A spring-driven shaft of 25 mm, with an 8 mm key, must close a breaker by one turn of a cam, 2,000 a year. The driven shaft lies 73 mm behind and 35 mm below; its 52 mm lever carries a 24 mm roller, 13.6 mm wide, and resists with up to 148 N m. At rest the lever points forward, 6 degrees above level, and the shaft's key points down, 3 degrees to the front. Seen with the driven shaft on the right, the cam turns clockwise. The cam starts to act 188 degrees after the shaft's rest position. The lever must swing down 35 degrees to a catch, which needs a little overshoot and a few milliseconds to lock, and dislikes a hard landing. Within the same turn the roller must be free to return, and the opened lever rests on its own stop, not on the cam.

The roller presses with at least 148/0.052 = 2.8 kN. On a 12 mm wide flat flank that is about 850 MPa of contact pressure, and up to about 1,600 MPa where the flank is most convex, with a radius of about 5 mm, so the cam is 16MnCr5, milled and case-hardened.

The track joins several smooth ramps. The first takes up 1.2 degrees of slack, because the base circle, 23.6 mm in radius, stays clear of the resting roller. The next ones push the lever to 0.7 degrees past the catch, at a radius of nearly 55 mm. The last ramp lets the lever back, so the load settles on the catch without a blow. The track ends short of the catch, where the roller is already free, and drops straight back to the base circle.

The foot of that drop has an 8 mm radius against cracks. A 9 mm hole holds the cam on its milling fixture.

The model, in build123d:

```python
"""Cam, drawn with its shaft at rest. The origin is on the shaft's axis, at one face of the cam; x points to the rear and y up.

CHARGE is the cam's shaft and MAIN the driven one, the main shaft; both are measured from the breaker's front and underside.
"""

from math import atan2, cos, degrees, dist, pi, radians, sin
from build123d import *

O = (0, 0)


def polar(centre, radius, angle):
    return (centre[0] + radius * cos(radians(angle)), centre[1] + radius * sin(radians(angle)))


def heading(a, b):
    return degrees(atan2(b[1] - a[1], b[0] - a[0]))


def seen_from(centre, point, turn=0):
    """The point about a new origin, turned by an angle."""
    return polar(O, dist(centre, point), heading(centre, point) + turn)


KEYWAYS = {12: (4, 1.8), 16: (5, 2.3), 22: (6, 2.8), 25: (8, 3.3)}  # DIN 6885: width, and depth in the hub
KEY_ROOT = 0.5
CLEAR = {3: 3.4, 4: 4.5, 5: 5.5, 6: 6.6, 8: 9, 10: 11, 12: 13.5, 16: 17.5}
MAIN = (146, 118)
FOLLOWER_R, FOLLOWER_ANGLE, FOLLOWER_D = 52, 174, 24
CHARGE = (73, 153)
CHARGE_D = 25
CHARGED = 188
ANCHOR = (86, 395)
THROW_ANGLE = heading(CHARGE, ANCHOR)  # from the shaft toward the fixed end of the closing spring; at rest the spring's crank points this way
KEY_ANGLE = THROW_ANGLE + 180
CAM_SLACK = 1.2  # degrees of the main shaft by which the base circle lies clear of the roller, so that an opening ends on the lever's own stop
CAM_RAMPS = [(CHARGED, 202, CAM_SLACK), (196, 241, 17.5), (204, 303, 14.8), (266, 324, 3.5), (315, 370, -2)]
CAM_T, CAM_START, CAM_END, CAM_ARCS = 12, CAM_RAMPS[0][0], 347, 30
CAM_HOLE = (-12, -35)  # it holds the cam on its fixture


def keyway(d):
    wide, deep = KEYWAYS[d]
    with BuildSketch() as sketch:
        RectangleRounded(d / 2 + deep, wide, KEY_ROOT, align=(Align.MIN, Align.CENTER))
    return sketch.sketch


def keyed_bore(d, angle):
    with BuildSketch() as sketch:
        Circle(d / 2)
        add(keyway(d), rotation=angle)
    return sketch.sketch


def holes(d, *places, depth=None, plane=Plane.XY):
    """Holes in the piece that is being built, square to the plane."""
    with Locations(plane), Locations(*places):
        Hole(d / 2, depth)


def cam_outline():
    track = [cam_point(CAM_START + (CAM_END - CAM_START) * k / (2 * CAM_ARCS)) for k in range(2 * CAM_ARCS + 1)]
    tip, base = track[-1], dist(O, track[0])
    root = polar(O, base, heading(O, tip))
    with BuildSketch() as profile:
        with BuildLine():
            for k in range(0, 2 * CAM_ARCS, 2):
                ThreePointArc(*track[k:k + 3])
            Line(tip, root)
            ThreePointArc(root, polar(O, base, 30), track[0])
        make_face()
        for corner, radius in ((tip, 1.5), (root, 8)):
            fillet(profile.vertices().sort_by_distance((*corner, 0))[0], radius)
    return profile.sketch


def main_turn(turn):
    """The main shaft's angle while the cam carries it."""
    return sum(lift * (1 - cos(pi * min(max((turn - start) / (end - start), 0), 1))) / 2 for start, end, lift in CAM_RAMPS) - CAM_SLACK


def cam_point(turn):
    """The point of the cam that bears on the roller after this turn from rest."""
    before, centre, after = (seen_from(CHARGE, polar(MAIN, FOLLOWER_R, FOLLOWER_ANGLE + main_turn(t)), t) for t in (turn - 0.01, turn, turn + 0.01))
    return polar(centre, FOLLOWER_D / 2, heading(before, after) + 90)


with BuildPart() as cam:
    extrude(cam_outline(), CAM_T)
    extrude(keyed_bore(CHARGE_D, KEY_ANGLE), CAM_T, mode=Mode.SUBTRACT)
    holes(CLEAR[8], CAM_HOLE)

result = cam.part
```
